A tailstock slides along a 4.8 m welded bed on two profile rails. The bed's tubes are neither flat nor straight enough to carry the rails directly, so each rail needs a true seat.

1. Under it: the top of a steel tube, 100 mm wide, with 16 mm corners.
2. On it: a rail 28 mm wide and 3,120 mm long, with M8 screws every 80 mm, the first 40 mm from its end. The screws reach 11 mm below the rail.
3. The rail must be located sideways as well as in height.
4. The carriages' undersides pass 6 mm above the rail's base, over 60 mm of width.
5. One carriage presses down with 7 kN while another pulls up with 2 kN.
6. The seat is finished after the bed is joined.

Two rails per bed and 12 beds a year.

The seat becomes part of a welded bed, so it is S235, sawn from bright flat bar and welded on. Only then are seat and shoulder planed, because welding would pull a finished face out of line.

Three lengths of 1,040 mm make up each rail's 3,120 mm. That is 13 screw pitches, so every joint falls midway between two screws and all the strips are alike.

The strip is 50 mm wide, which keeps it on the flat of the tube with room for a weld on each side. It is 12 mm thick and tapped right through, so the M8 screws get 11 mm of thread against the 2 kN pull. A shoulder along one side gives the rail a straight edge to be pushed against. It is 3 mm high, half of what the carriages leave free.

The model, in build123d:

```python
"""Rail strip."""

from functools import cache
from typing import NamedTuple
from build123d import *

class Bolts(NamedTuple):
    """A pattern of screws of one thread."""
    d: int
    spots: tuple


def grid(d, xs, ys):
    return Bolts(d, tuple((x, y) for x in xs for y in ys))


def spaced(count, pitch):
    return [(k - (count - 1) / 2) * pitch for k in range(count)]


HERE = Location()
PITCH = {3: 0.5, 4: 0.7, 5: 0.8, 6: 1, 8: 1.25, 10: 1.5, 12: 1.75, 14: 2, 16: 2, 20: 2.5, 24: 3}
RAIL_SPAN = (-1830, 1290)
RAIL = (28, 26)
RAIL_PITCH = 80
STRIP = (50, 12)
RAIL_BOLTS = grid(8, (0,), range(RAIL_SPAN[0] + RAIL_PITCH // 2, RAIL_SPAN[1], RAIL_PITCH))
STRIPS, STRIP_SHOULDER = 3, 3  # lengths under each rail
STRIP_L = (RAIL_SPAN[1] - RAIL_SPAN[0]) // STRIPS


def block(xs, ys, zs, at=HERE, mode=Mode.ADD):
    with Locations(at * Pos(sum(xs) / 2, sum(ys) / 2, sum(zs) / 2)):
        Box(abs(xs[1] - xs[0]), abs(ys[1] - ys[0]), abs(zs[1] - zs[0]), mode=mode)


def across(size):
    return -size / 2, size / 2


def drilled(spots, d, depth, at=HERE, above=0):
    with Locations(*[at * Pos(x, y, (above - depth) / 2) for x, y in spots]):
        Cylinder(d / 2, depth + above, mode=Mode.SUBTRACT)


def tapped(bolts, depth, at=HERE, through=False):
    drilled(bolts.spots, bolts.d, depth, at)
    if not through:
        drilled(bolts.spots, bolts.d - PITCH[bolts.d], depth + 2 * PITCH[bolts.d], at)


@cache
def make_rail_strip():
    """The rail is pushed against its shoulder."""
    with BuildPart() as strip:
        block(across(STRIP[0]), across(STRIP_L), (0, STRIP[1]))
        block((RAIL[0] / 2, STRIP[0] / 2), across(STRIP_L), (0, STRIP[1] + STRIP_SHOULDER))
        tapped(grid(RAIL_BOLTS.d, (0,), spaced(STRIP_L // RAIL_PITCH, RAIL_PITCH)), STRIP[1], Pos(0, 0, STRIP[1]), through=True)
    return strip.part


result = make_rail_strip()
```
